A toy astronaut's helmet, made as a front and a rear shell, needs a face that fills the front opening and helps hold the shells together. From the middle of the head, the opening's edge seen from the side runs through these points (ahead, up): 19, 25.3; 7, 6.3; 9.4, 0; 7.3, −5.8; 24, −21.5 mm. The helmet's inside there is a near-sphere of 22.9 mm radius, 24.4 mm to the sides; its outside reaches 26.1 mm forward. In the rear shell a 1.5 mm floor stands 2 mm behind the middle. A 2.2 × 8 mm thread-forming screw passes forward through it, 9.7 mm below the middle. The face must stay in under a 50 N pull and survive splashes and drops; 100,000 are made each year.

One screw is available, so the face has to work as the nut that closes the helmet. The opening widens forward. A face laid in from the front and pulled back therefore seats on the opening's edge, and the same screw draws the rear shell against it.

I mould it in ABS as a 1.5 mm shell of 24.6 mm radius, 26.1 mm to the sides. That puts its edge against the thickness of the helmet's wall, with 0.04 mm of clearance, and leaves the front 1.5 mm behind the brow.

A boss 4.4 mm across at its end runs back about 22.5 mm from the shell and ends 0.5 mm short of the rear floor. A boss that ran right to the floor would meet it while the face was still 0.04 mm short of its seat, so the screw would clamp the boss to the floor and leave the front shell loose. The screw reaches 6 mm into its tapered 1.8 mm hole. Less its 1.8 mm point, 50 N is about 1.7 MPa of shear in the thread. The hole is only 11 mm deep, so the boss is solid and 4.8 mm thick where it meets the 1.5 mm shell, and leaves a sink in the face. A deeper hole would not cure it: a core pin 22 mm long and at most 1.8 mm thick would bend under the melt, and the boss's wall would still be 1.7 mm thick at the shell. The sink is hidden instead, by a mouthpiece of fine grooves in the front of the face, 8 mm across, 0.4 mm deep and centred on the boss; the shell keeps 1.1 mm under them. The boss and the hollow lie along the draw and the grooves open forward, so the mould needs no slide, and the gate sits on the edge, which the helmet covers.

The part in CadQuery (millimetres):

```python
"""Pilot face, from the middle of the head: x runs rearward, y across and z up. The screw through the rear shell draws it onto the edge of the opening."""

import math
import cadquery as cq

THIN = 1.5
PILOT = 1.8
BOSS = 4.4
HEAD_WIDER = 1.5
FACE_R = 24.6
VISOR = [(-19, 25.3), (-7, 6.3), (-9.4, 0), (-7.3, -5.8), (-24, -21.5)]  # (x, z) of the opening's edge
PORT_Z = -9.7
BOSS_END = 1.5  # 0.5 short of the rear shell's floor, so that the face seats first
MOUTH_D, MOUTH_DEPTH = 8, 0.4


def post(at, way, d, length, draft=0):
    """A round post or hole, d across where it starts; a positive draft widens it along its way."""
    end_r = d / 2 + length * math.tan(math.radians(draft))
    return cq.Workplane(obj=cq.Solid.makeCone(d / 2, end_r, length, cq.Vector(*at), cq.Vector(*way)))


def pilot(at, way, depth):
    """The tapered hole in which a screw forms its thread."""
    return post(at, way, PILOT, depth, -0.5)


def visor(grow=0):
    """The opening for the face, seen from the side."""
    top, upper, ear, lower, chin = [(x + grow * 1.3, z) for x, z in VISOR]
    return (
        cq.Workplane("XZ")
        .workplane(offset=-80)
        .moveTo(-40, top[1])
        .lineTo(*top)
        .lineTo(*upper)
        .threePointArc(ear, lower)
        .lineTo(*chin)
        .lineTo(-40, chin[1])
        .close()
        .extrude(160)
    )


def spheroid(r):
    """The head is a little wider than it is high."""
    return (
        cq.Workplane("XY")
        .ellipseArc(r, r + HEAD_WIDER, -90, 90, startAtCurrent=False)
        .close()
        .revolve(360, (0, 0, 0), (0, 1, 0))
    )


def mouthpiece():
    """Level grooves in the front of the face, which hide the sink over the boss. They narrow inward for draft."""
    grooves, floor = [], spheroid(FACE_R - MOUTH_DEPTH)
    for up in (1.2 * k for k in range(-3, 4)):
        z, half = PORT_Z + up, math.sqrt(MOUTH_D**2 / 4 - up**2)
        x = -math.sqrt(FACE_R**2 - z**2)
        groove = cq.Workplane("YZ", origin=(x - 0.5, 0, z)).rect(2 * half, 0.6).extrude(2, taper=3)
        grooves.append(groove.cut(floor))
    return grooves


boss = post((BOSS_END, 0, PORT_Z), (-1, 0, 0), BOSS, 26, 0.5).intersect(spheroid(FACE_R - 0.7))

face = (
    spheroid(FACE_R)
    .intersect(visor(-0.03))
    .cut(spheroid(FACE_R - THIN))
    .union(boss)
    .cut(pilot((BOSS_END, 0, PORT_Z), (-1, 0, 0), 11))
)
for groove in mouthpiece():
    face = face.cut(groove)

result = face
```
